The meat cylinder of our stuffer hangs on two lower pins, which carry all the thrust and on which it can pivot and lift a little. Design the catch that keeps it upright, one on each side, welded to the cylinder's wall.

Datum is the centre of a fixed upper pin, 346 mm above the pivot. The pin is 16 mm across and stands in from a wall 125 mm from the cylinder's axis to 113 mm. The cylinder is 222 mm outside and needs 3 mm of side room to that wall; its rim begins 28 mm above the pin.

To open, the operator pushes the rim backwards, so the pin leaves the catch towards the front. It should need a deliberate push, but no latch to work with greasy hands. It must still work when welded 1.5 mm too high or too low, and never take thrust. Volume: 4,000 a year.

A hump in a slot does the latching with no moving part. The slot is open to the front, with a 23 mm mouth, and narrows to 17 mm about 18 mm ahead of the pin. Behind that it widens again with 15 degree flanks. Its middle lies 3 mm below the pin. The pin has 0.5 mm to spare in the narrow place, which itself rises 0.5 mm as the cylinder tilts, so the cylinder has to lift 2 mm before the pin can pass. The flank does that lifting when the rim is pushed.

At rest the pin has 2 mm of room above it, so it carries no thrust. With the bracket 1.5 mm too low, 0.5 mm of that is left for the lower brackets to give; a room of only 1.5 mm would be used up, and the catch would take some thrust as soon as they did. With the bracket 1.5 mm too high, 0.5 mm of lift remains.

The slot is the same above and below its middle, so one piece, turned over, fits either side. It is 3 mm 304 sheet, 80 x 44 mm, laser cut, with two legs folded in to reach the round wall. Tumbling takes off the sharp edges.

CAD program (OpenSCAD, mm):

```openscad
/*
Upper bracket. Its slot has the hump above and below, so that one piece serves both sides.

The origin is the slot's middle on the web's outer face, 3 mm below the pin's centre and 122 mm from the cylinder's axis.
X points away from the cylinder, Y to the back and Z up.
*/

$fn = 96;

WALL_T = 2;
BRACKET_T = 3;
PIN_D = 16;
BORE = 218;
BRACKET_X = 122;
BRACKET_H = 44;
UPPER_W = 80;
SLOT_MOUTH = 23;
SLOT_W = 16.5;
SLOT_R = 6;
// the upper brackets ride over a low hump and drop behind it, clear of their pins
RAMP = 15;
CATCH_GAP = 2;
LIFT = 2.5;
SLOT_THROAT = 17;
UPPER_DROP = LIFT + (SLOT_THROAT - PIN_D) / 2;
eps = 0.01;

// A web with a leg folded in at each end to stand on the cylinder's wall, inner bend radius t.
module bracket_body(width, height) {
    t = BRACKET_T;
    y = width / 2;
    length = BRACKET_X - 2 * t - sqrt(pow(BORE / 2 + WALL_T, 2) - pow(y - t, 2));

    module outline(r, length) {
        half = y - 2 * t + r;
        hull() {
            for (side = [-1, 1])
                translate([-2 * t, side * (y - 2 * t)]) circle(r);
            translate([-2 * t - length, -half]) square([length, 2 * half]);
        }
    }

    linear_extrude(height, center = true)
        difference() {
            outline(2 * t, length);
            outline(t, length + eps);
        }
}

slope = tan(RAMP);
back = SLOT_W / 2;
lead = 2 * BRACKET_T + 1 - UPPER_W / 2;
roof = UPPER_DROP + CATCH_GAP + PIN_D / 2 / cos(RAMP);
hump = (SLOT_THROAT / 2 - roof) / slope;

// centre of the fillet between the slot's back and its roof
fillet_y = back - SLOT_R;
fillet_z = roof + fillet_y * slope - SLOT_R / cos(RAMP);

upper = [
    for (a = [0 : 360 / $fn : 90 + RAMP])
        [fillet_y + SLOT_R * cos(a), fillet_z + SLOT_R * sin(a)],
    [hump, SLOT_THROAT / 2],
    [lead, SLOT_MOUTH / 2],
    [-UPPER_W, SLOT_MOUTH / 2]
];
lower = [for (i = [len(upper) - 1 : -1 : 0]) [upper[i][0], -upper[i][1]]];

module slot() {
    translate([-UPPER_W, 0, 0])
        rotate([90, 0, 90])
            linear_extrude(UPPER_W + eps)
                polygon(concat(upper, lower));
}

difference() {
    bracket_body(UPPER_W, BRACKET_H);
    slot();
}
```
